Design the bright, metallic ear cap of a toy robot's head. It looks like a small tyre with a dished middle and a knob. It also covers the joint between the two head shells, which meet in a plane through the ear's axis.

Distances are along that axis, outward from the flat end of the head's side barrel:

- The barrel's end has a radius of 16.8 mm. A round spigot of radius 15.8 mm stands 4.5 mm out of it.
- A decorative rail, 4.0 mm in diameter, comes straight up from below. Its axis lies 4.5 mm out, and its end stops 17.3 mm from the ear's axis. The ear must hold this end and hide it.
- Children will pull at the ear and drop the toy from a table.

Two go on each toy, so 200,000 are made a year.

The finish decides the material: ABS plates well. Epoxy cement, which also holds on plating, fixes the ear to the head. It is injection moulded.

The bore has a radius of 16.0 mm, which leaves 0.2 mm round the spigot for plating and cement. The rim stands on the barrel's end, so the cap ties both head shells together.

The outside swells to about 39 mm across near the rail's axis. This gives the tyre its shape and thickens the wall where the rail enters. The rail's hole is 4.1 mm wide and blind. It ends at a radius of 17.2 mm, so 1.2 mm of wall remains between it and the bore, and the rail's end is hidden.

The cap is 12.4 mm deep, and its knob rises another 4.8 mm. The crown is 2.0 mm thick and the floor of the dish 1.8 mm, since the inside follows the dish. The knob is solid, but only 4.8 mm across at its foot.

The part in OpenSCAD (millimetres):

```openscad
// Ear. A bright tyre-shaped cap with a dished middle and a knob; its rim stands on z = 0, and the rail enters at -y.

$fn = 180;

WALL = 2.0;
SEAT = 0.05;  // on each side of a cemented seat
BARREL_X = 41.7;
EAR_SPIGOT = [15.8, 4.5];
EAR_R = 19.6;
EAR_THICK = 12.4;
EAR_DISH_R = 9.5;
EAR_KNOB = 4.8;
EAR_PLAY = 0.2;
RAIL_D = 4.0;
RAIL_X = 46.2;

top = EAR_THICK;
bore = EAR_SPIGOT[0] + EAR_PLAY;

// Drawn in (x, z), that far from the ear's axis toward -y, where the rail enters.
module front(depth = 0) {
    translate([0, -depth, 0]) rotate([90, 0, 0]) children();
}

function xy(p) = [p[0], p[1]];
function unit(v) = v / norm(v);

// The points of an arc of radius r that rounds the corner here, between directions u and v.
function arc(here, u, v, r) =
    let (
        turn = atan2(cross(u, v), u * v),
        side = sign(turn),
        heading = atan2(u[1], u[0]),
        centre = here - u * r * tan(abs(turn) / 2) + side * r * [-u[1], u[0]],
        steps = max(4, ceil($fn * abs(turn) / 360))
    )
    [for (i = [0 : steps])
        let (a = heading + turn * i / steps)
        centre + side * r * [sin(a), -cos(a)]];

// A polygon through corners [u, v] or [u, v, radius].
module outline(points) {
    n = len(points);
    polygon([
        for (i = [0 : n - 1])
            let (
                here = xy(points[i]),
                before = xy(points[(i + n - 1) % n]),
                after = xy(points[(i + 1) % n])
            )
            each len(points[i]) > 2
                ? arc(here, unit(here - before), unit(after - here), points[i][2])
                : [here]
    ]);
}

// The section [radius, height] revolved about z.
module turned(section) {
    rotate_extrude() outline(section);
}

difference() {
    turned([
        [bore, 0],
        [EAR_R - 1.6, 0, 0.8],
        [EAR_R + 0.5, RAIL_X - BARREL_X + 0.4, 12],
        [EAR_R - 0.9, top, 2.5],
        [EAR_DISH_R + 0.4, top, 0.8],
        [EAR_DISH_R - 0.4, top - 2.6],
        [6.4, top - 2.6],
        [6, top - 1.2, 0.5],
        [4.4, top - 1.2, 0.5],
        [4, top - 2.4],
        [2.4, top - 2.4],
        [2.2, top + EAR_KNOB, 2],
        [0, top + EAR_KNOB],
        [0, top - 4.4],
        [EAR_DISH_R + 1, top - 4.4],
        [EAR_DISH_R + 1.8, top - WALL],
        [bore - 0.1, top - WALL, 1],
        [bore, 3]
    ]);
    front(bore + 1.2)
        translate([0, RAIL_X - BARREL_X, 0])
            cylinder(d = RAIL_D + 2 * SEAT, h = 6);
}
```
